- Carries a robot's wheel on the face of the servo inside it, so that the servo's shaft sees torque only.
- Datum: the servo's shaft and its front face, outward positive.
- Servo: four M2 holes, 5.5 mm deep in nylon, at 17 and 29 mm to one side of the shaft, 10 mm up and down. M2 × 6 screws are in stock.
- A 20 mm coupling turns and floats slightly on the shaft's axis, and must pass through.
- Two sealed bearings, 25 × 32 × 4 mm, lie side by side from 4 to 12 mm. Their inner rings stand still.
- The turning hub has a 69 mm bore round the servo, an inner floor at 2.5 mm and a 30 mm hole in that floor. Its cap leaves room up to 14.4 mm.
- Load: 22 N on the tyre, and as much sideways at 40 mm radius.
- Sand must be kept from the bearings.
- Nine a year.

Bearing seat, shoulder and bore must be true to each other, so I turn them in one set-up from aluminium.

The bore is 21.5 mm, 0.75 mm clear of the coupling all round. The seat is 24.98 mm, so the standing rings slide on. A 27 mm shoulder stops them on one side and a snap ring on the other, in a groove 24 mm across. That leaves a 1.25 mm wall at the groove, which lies outside both bearings and sees no bending. At the seat's inner end the side load's 0.88 N·m gives about 1.3 MPa. The flange bears far more, since all four screws lie to one side. With the tyre's contact opposite them, the 22 N sideways has a 57 mm lever about the nearer pair: 1.25 N·m, or about 70 MPa if only a 27 mm width of the 2 mm flange carries it. 6061-T6 yields at about 275 MPa, so it holds.

The flange is 2 mm thick, so an M2 × 6 screw keeps 4 mm of thread in the nylon, two diameters. The heads are countersunk because the hub's floor passes 0.5 mm in front. The outermost screws lie 30.7 mm from the axis, which asks for a large flange anyway. At 67 mm it also closes the hub's bore to a 1 mm gap. That stops coarse grit, but most sand is finer and gets through to the bearings, where only their own seals keep it out. So the part as drawn misses that need. A felt ring, 27 × 34 × 1 mm, must be glued to the flange round the shoulder. The hub's floor presses it to 0.5 mm and runs on its outer 2 mm, and the nearest screw heads begin 17.5 mm from the axis, just outside it.

The part in CadQuery (millimetres):

```python
"""Wheel spigot. z points outward along the shaft, and the servo's front face lies at z = 5."""

import cadquery as cq

SERVO_H = 32
CASE_HOLES = [(x, y) for x in (-17, -29) for y in (-10, 10)]
CLEAR_M2 = 2.2
SUNK_HEAD = 4.5
LEAD_IN = 0.4
CASE_GRIP = 2  # with the sunk head in it; leaves an M2 x 6 two diameters of thread in the servo's nylon case
BEARING_D = 25
BEARING_W = 4
BEARING_Z = 9
SPIGOT_PLAY = 0.02
SPIGOT_END = 19
SNAP_GROOVE = (24, 1.3)
SPIGOT_D, SPIGOT_T, SPIGOT_BORE, SPIGOT_SHOULDER = 67, CASE_GRIP, 21.5, 27
BRACKET_X = 27
WHEEL_SERVO_Z = SERVO_H / 2 - BRACKET_X
SEAT_END = BEARING_Z + 2 * BEARING_W


def revolved(profile):
    """A turned shape from its (radius, z) outline."""
    return cq.Workplane("XZ").polyline(profile).close().revolve(360, (0, 0, 0), (0, 1, 0))


SPIGOT_Z = WHEEL_SERVO_Z + SERVO_H / 2
SPIGOT_SEAT_R = (BEARING_D - SPIGOT_PLAY) / 2
SPIGOT_OUTSIDE = [(SPIGOT_SEAT_R - LEAD_IN, SPIGOT_END), (SPIGOT_SEAT_R, SPIGOT_END - LEAD_IN), (SPIGOT_SEAT_R, BEARING_Z), (SPIGOT_SHOULDER / 2, BEARING_Z),
                  (SPIGOT_SHOULDER / 2, SPIGOT_Z + SPIGOT_T), (SPIGOT_D / 2, SPIGOT_Z + SPIGOT_T)]


def make_wheel_spigot():
    """Screwed to the servo's face; carries the wheel's bearings between a shoulder and a snap ring, and keeps coarse grit out"""
    spigot = revolved([(SPIGOT_BORE / 2, SPIGOT_Z), (SPIGOT_BORE / 2, SPIGOT_END), *SPIGOT_OUTSIDE, (SPIGOT_D / 2, SPIGOT_Z)])
    groove = tube(SPIGOT_SHOULDER, *SNAP_GROOVE).translate((0, 0, SEAT_END))
    return (
        spigot.cut(groove)
        .copyWorkplane(cq.Workplane("XY", origin=(0, 0, SPIGOT_Z + SPIGOT_T)))
        .pushPoints(CASE_HOLES)
        .cskHole(CLEAR_M2, SUNK_HEAD, 90, depth=SPIGOT_T)
    )


def tube(outside, inside, length):
    return cq.Workplane("XY").circle(outside / 2).circle(inside / 2).extrude(length)


result = make_wheel_spigot()
```
